- Takes drive from one wheel of a rail-hung bogie to the wheel on the other side, passing under the rail.
- Datum: middle of the shaft.
- Two 6001 bearings (12 × 28 × 8 mm) occupy 46 to 54 mm each side. The shaft must locate their inner rings.
- Outside each bearing: a 4 mm spacer, then a spur gear from 58 to 68 mm with a 12 mm bore and a 4 mm keyway. The gears must be held endways.
- Torque: 5.7 N m at most, when one tyre carries all the traction it can grip. It reverses.
- Speed: about 300 rpm.
- Indoors; 120 a year.

The bearings and gears fix both ends at 12 mm, so what remains is the middle, the ends and the keys. I turn the shaft from 303 stainless, which needs no plating under the rail.

Between the bearings it is 15.5 mm in diameter. The shoulders at ±46 mm locate the inner rings without reaching the outer ones.

The ends are 11.97 mm, so bearings, spacers and gears slide on. Each end stops at 67.8 mm, 0.2 mm inside the gear's face. A washer and an M5 screw in the end therefore clamp the whole stack against the shoulder.

Each keyseat is 8 mm long and 2.5 mm deep, centred under its gear. At 5.7 N m the key pushes with 5,700 / 6 = 950 N. On the 4 mm of straight flank that is 95 MPa, which this steel carries.

CAD program (build123d, mm):

```python
"""Cross shaft."""

from build123d import *

SIDES = (-1, 1)
UP = (0, 0, 1)
RIGHT = (1, 0, 0)
BACK = (0, 1, 0)


def pair(half, about=0):
    return [about - half, about + half]


def grid(xs, ys, zs):
    xs, ys, zs = (v if isinstance(v, (list, tuple, range)) else [v] for v in (xs, ys, zs))
    return [(x, y, z) for x in xs for y in ys for z in zs]


PITCH = {3: 0.5, 4: 0.7, 5: 0.8, 6: 1.0, 8: 1.25}  # ISO 261 coarse
KEY = {4: (2.5, 1.8), 5: (3, 2.3)}  # DIN 6885: depth in the shaft, depth in the hub
BEARINGS = {"608": (8, 22, 7), "688": (8, 16, 5), "6001": (12, 28, 8), "6004": (20, 42, 12), "6804": (20, 32, 7), "6805": (25, 37, 7)}
LEAD_IN = 0.4
SLIP = 0.03
NIP = 0.2
AXLE_D = 12
GEAR_W = 10
CHEEK_Y = 36
CHEEK_T = 18
SPACER_L = 4
CHEEK_OUT = CHEEK_Y + CHEEK_T
GEAR_Y = CHEEK_OUT + SPACER_L
GEAR_KEY = (GEAR_Y + GEAR_W / 2, 8)


def facing(point, out, x=None):
    return Plane(point, x_dir=x or (BACK if abs(out[0]) > 0.9 else RIGHT), z_dir=out)


def boss(points, out, d, height, mode=Mode.ADD):
    with Locations([facing(p, out).location for p in points]):
        Cylinder(d / 2, abs(height), align=(Align.CENTER, Align.CENTER, Align.MIN if height > 0 else Align.MAX), mode=mode)


def drill(points, out, d, depth):
    """Holes in the face that looks along out."""
    boss(points, out, d, -depth, Mode.SUBTRACT)


def tap(points, out, d, depth):
    """Blind threads, drilled three pitches deeper than they are tapped."""
    drill(points, out, d, depth)
    drill(points, out, d - PITCH[d], depth + 3 * PITCH[d])


def turned(start, steps, bores=()):
    """A revolved body with chamfered corners. steps: (diameter, up to z); bores: (diameter, from z, to z)."""
    with BuildSketch() as half:
        for (d, z1), z0 in zip(steps, [start] + [z for _, z in steps]):
            with Locations((0, z0)):
                Rectangle(d / 2, z1 - z0, align=Align.MIN)
        for d, z0, z1 in bores:
            with Locations((0, z0)):
                Rectangle(d / 2, z1 - z0, align=Align.MIN, mode=Mode.SUBTRACT)
        face = half.face()
        short = [v for e in face.edges() if e.length < 2 * LEAD_IN for v in e.vertices()]
        proud = [v for v in face.vertices() if v.X > 0.1 and v not in short and sum(face.is_inside(p) for p in grid(pair(0.01, v.X), pair(0.01, v.Y), 0)) == 1]
        if proud:
            chamfer(proud, LEAD_IN)
    revolve(Plane.XZ * half.sketch, Axis.Z)


def keyseats(d, width, keys):
    with BuildSketch(facing((d / 2 - KEY[width][0], 0, 0), RIGHT, UP)) as seats:
        for middle, length in keys:
            with Locations((middle, 0)):
                SlotOverall(length, width)
    extrude(seats.sketch, width, mode=Mode.SUBTRACT)


end, shoulder = GEAR_Y + GEAR_W - NIP, CHEEK_OUT - BEARINGS["6001"][2]
with BuildPart() as shaft:
    turned(-end, [(AXLE_D - SLIP, -shoulder), (15.5, shoulder), (AXLE_D - SLIP, end)])
    for s in SIDES:
        tap([(0, 0, s * end)], (0, 0, s), 5, 11)
    keyseats(AXLE_D, 4, [(z, GEAR_KEY[1]) for z in pair(GEAR_KEY[0])])

result = shaft.part
```
